Where the floating cable enters a pool robot, it is bent thousands of times. This part guides it out of the chassis so that it doesn't kink.

Datum: centre of the socket's mouth. Angles are seen from above, anticlockwise from the socket's slot.

- Cable jacket: 10 mm. It leaves leaning 12° from upright, toward 90°.
- Socket: 18.3 mm bore, slightly tapered, 28 mm deep, with a rim 24 mm across.
- The slot, about 8 mm wide near the mouth, lets the inner lead out sideways.
- The robot's body, fitted later, has a wall across the slot 16 to 19 mm from the axis. Its underside is 2.85 mm below the mouth.
- A 3 mm cross pin passes 4.8 mm below the mouth, 8.2 mm off the axis toward 208°.

A clamp further in takes the cable's pull of up to 150 N, but this part must not turn or come out. Sun and chlorinated water; 20,000 a year.

TPU bends with the cable and stands wear. The sleeve reaches 60 mm along the cable and tapers from 24 to 20 mm. Three pairs of slots, 3.2 mm wide, leave only a 4 mm web on each side of the cable, so the sleeve flexes in the plane in which the cable leans. Across that plane the webs stand on edge and are about 50 times as stiff, so with these slots alone, a cable pulled sideways bends sharply at the sleeve's end. Three more pairs of the same slots, turned by 90° round the cable, at 22.5, 37.5 and 52.5 mm along it, therefore let the sleeve flex that way too. The 9.6 mm bore grips the 10 mm jacket.

The sleeve leans 12° but its foot stands upright in the socket, so the load sits squarely on the rim. Three things hold it:

- Barbs of 19.1 mm bite in the 18.3 mm bore.
- The cross pin lies in a groove of the foot and locks it.
- A key 7 mm wide lies in the slot and stops it turning. It reaches 20 mm out, under the body's wall, which holds it down.

The mould splits along the cable's axis, and a pin forms the bore.

The part in build123d (millimetres):

```python
"""Strain relief, drawn on the cable's axis: z runs up the cable from the centre of the socket's mouth, and x points toward the slot.

In place it leans by 12 degrees, and its foot stands upright in the socket."""

import math
from build123d import *

DRAFT = 1  # degrees, on shells
FINE_DRAFT = 0.55  # degrees, on ribs, teeth and bores
SIDES = (-1, 1)  # right and left, or front and rear
SOCKET_D = 18
RELIEF_L, RELIEF_LEAN, RELIEF_WAY = 60, 12, 152  # length, lean from upright, and the angle from the cross pin's line round to the way it leans
RELIEF_KEY = 3  # the top of its key lies so far down the socket
RELIEF_PIN_Y, RELIEF_PIN_Z = -8.2, -4.8  # from the socket's mouth: a cross pin locks its foot in
CABLE_D = 10
PIN_D = 3


def tan(degrees):
    return math.tan(math.radians(degrees))


def rectangle(u0, u1, v0, v1, radius=0):
    return [(u0, v0, radius), (u1, v0, radius), (u1, v1, radius), (u0, v1, radius)]


def outline(points, grow=0):
    """The face inside the corners (u, v) or (u, v, radius), grown all round."""
    if sum(a[0] * b[1] - b[0] * a[1] for a, b in zip(points, [*points[1:], points[0]])) < 0:
        points = points[::-1]
    corners, edges, ends = [Vector(*p[:2]) for p in points], [], []
    for k, point in enumerate(points):
        come, go = (corners[k] - corners[k - 1]).normalized(), (corners[(k + 1) % len(points)] - corners[k]).normalized()
        turn = math.atan2(come.cross(go).Z, come.dot(go))
        out = Vector((come + go).Y, -(come + go).X).normalized()
        corner = corners[k] + out * (grow / math.cos(turn / 2))
        radius = max(point[2] + grow * math.copysign(1, turn), 0.2) if len(point) > 2 and point[2] else 0
        back = radius * abs(math.tan(turn / 2))
        crest = corner - out * math.copysign(radius / math.cos(turn / 2) - radius, turn)
        ends.append((corner - come * back, crest if radius else None, corner + go * back))
    for (start, crest, end), following in zip(ends, [*ends[1:], ends[0]]):
        if crest is not None:
            edges.append(Edge.make_three_point_arc(start, crest, end))
        edges.append(Edge.make_line(end, following[0]))
    return Face(Wire(edges))


def side_view(points, grow=0, x=0):
    return Plane.YZ.offset(x) * outline(points, grow)


def front_view(points, grow=0, y=0):
    return Plane.XZ.offset(-y) * outline(points, grow)


def top_view(points, grow=0, z=0):
    return Plane.XY.offset(z) * outline(points, grow)


def drafted(points, start, end, draft=DRAFT, grow=0, view=top_view):
    """The two sections of a wall that has its size at start and narrows toward end."""
    return [view(points, grow, start), view(points, grow - abs(end - start) * tan(draft), end)]


def post(d, start, end, draft=FINE_DRAFT):
    """A round boss or hole along z that has its size at start and narrows toward end."""
    plane, length = Plane((0, 0, start), x_dir=(1, 0, 0), z_dir=(0, 0, end - start)), abs(end - start)
    return Solid.make_cone(d / 2, d / 2 - length * tan(draft), length, plane) if draft else Solid.make_cylinder(d / 2, length, plane)


with BuildPart() as key:  # it lies in the socket's slot
    loft(drafted(rectangle(-3.5, 3.5, -RELIEF_KEY - 7.9, -RELIEF_KEY + 0.1, 1), 6, 20, FINE_DRAFT, view=side_view), ruled=True)
with BuildPart() as relief:
    revolve(front_view([(0, -4), (11.6, -4), (12, 7, 100), (10, RELIEF_L, 1.5), (0, RELIEF_L)]), Axis.Z)
    with Locations(Rot(RELIEF_LEAN, 0, 0)):
        Box(40, 40, 20, align=(Align.CENTER, Align.CENTER, Align.MAX), mode=Mode.SUBTRACT)
        add(post(SOCKET_D + 0.2, 0, -11, FINE_DRAFT))
        for z in (-2, -5, -8):  # barbs
            add(post(SOCKET_D + 1.1, z, z - 2.6, 12))
        add(key.part)
        groove = rectangle(-SOCKET_D, RELIEF_PIN_Y + PIN_D / 2, RELIEF_PIN_Z - PIN_D / 2, RELIEF_PIN_Z + PIN_D / 2)  # for the cross pin
        add(Rot(0, 0, 90 - RELIEF_WAY) * extrude(side_view(groove), SOCKET_D, both=True, mode=Mode.PRIVATE), mode=Mode.SUBTRACT)
    for k, z in enumerate((15, 22.5, 30, 37.5, 45, 52.5)):  # slots that let it bend, by turns in the plane of its lean and across it
        view = front_view if k % 2 else side_view
        for side in SIDES:
            extrude(view(rectangle(side * 2, side * 20, z - 1.6, z + 1.6)), 20, both=True, mode=Mode.SUBTRACT)
    add(post(CABLE_D - 0.4, -15, RELIEF_L, 0), mode=Mode.SUBTRACT)  # it grips the cable

result = relief.part
```
